In a spring-closed phone clamp each of two jaws slides 22.5 mm on a pair of rods. We need 400,000 rods a year, four per clamp.

Datum: the clamp's middle, x along the travel, jaw shut. The body guides the rod in a 2.7 mm hole from x 19 to 23. In the jaw a 2.45 mm hole, 6 mm deep from x 23, must hold it fast. A spring round it, 2.8 x 3.6 mm, pushes from x 19 on the rod's far end and is 39.8 mm long.

The rod goes in from the opposite side through a 5.0 mm hole; rails there can guide its end. Fully open, that end stops on saddles hollowed for the spring: 3.8 mm wide from 1 mm below the axis, 4.1 mm from 1.6 mm above. A pull of 50 N on the jaw, 11 mm above the rods, gives each 25 N and 0.28 N m. Hands bring sweat.

One headed pin does four jobs: guide, spring seat, end stop and tie to the jaw. Cold heading suits it at 400,000 a year, and stainless 304 stands up to sweat.

The length under the head is 49.8 mm: 39.8 mm of spring, 4 mm of guide and 6 mm in the jaw. The 2.5 mm shank leaves 0.2 mm in the guide and 0.3 mm in the spring, and is 0.05 mm over the jaw's hole. A knurl rolled on that end holds it there. Bending of 0.28 N m is 180 MPa in the shank.

The head is 4.8 mm across and 2 mm high. It passes the 5.0 mm hole, yet overlaps the saddles by 0.5 and 0.35 mm. With its rounded edge it bears on about 1.8 mm², so 25 N is about 14 MPa. Sliding between the rails, it gives the rod a second support far from the guide, so the jaw doesn't tilt.

The model, in build123d:

```python
"""Guide rod. Its head is the spring's seat, and slides between the rails.

The origin is on the rod's axis at the head's underside, which is x -20.8 in the shut clamp; Z runs against the clamp's x.
The knurl on the last 6 mm of the shank isn't drawn.
"""

from build123d import *

LEAD_IN = 0.3
TRAY = (23, 22, 9.6)
ROD_D = 2.5
ROD_HEAD = (4.8, 2)
ROD_SEAT = 6
ROD_START = ROD_HEAD[1] + 0.2 - TRAY[0]  # the head's underside, on which the spring sits
ROD_LENGTH = TRAY[0] + ROD_SEAT - ROD_START


def outline(points, plane=Plane.XY):
    """A closed polygon; a third number rounds that corner."""
    with BuildSketch(plane) as sketch:
        with BuildLine():
            Polyline(*[p[:2] for p in points], close=True)
        make_face()
        for p in points:
            if len(p) > 2:
                fillet(sketch.vertices().sort_by_distance((p[0], p[1], 0))[0], p[2])
    face = sketch.sketch.face()
    return face if face.normal_at().dot(plane.z_dir) > 0 else -face


def turned(points):
    """A section (r, z), revolved about Z."""
    with BuildPart() as body:
        revolve(outline(points, Plane.XZ), Axis.Z)
    return body.part


(head, high), r = ROD_HEAD, ROD_D / 2
with BuildPart() as rod:
    add(turned([(0, high), (head / 2, high, 0.4), (head / 2, 0, 0.2), (r, 0), (r, LEAD_IN - ROD_LENGTH), (r - LEAD_IN, -ROD_LENGTH), (0, -ROD_LENGTH)]))

result = rod.part
```
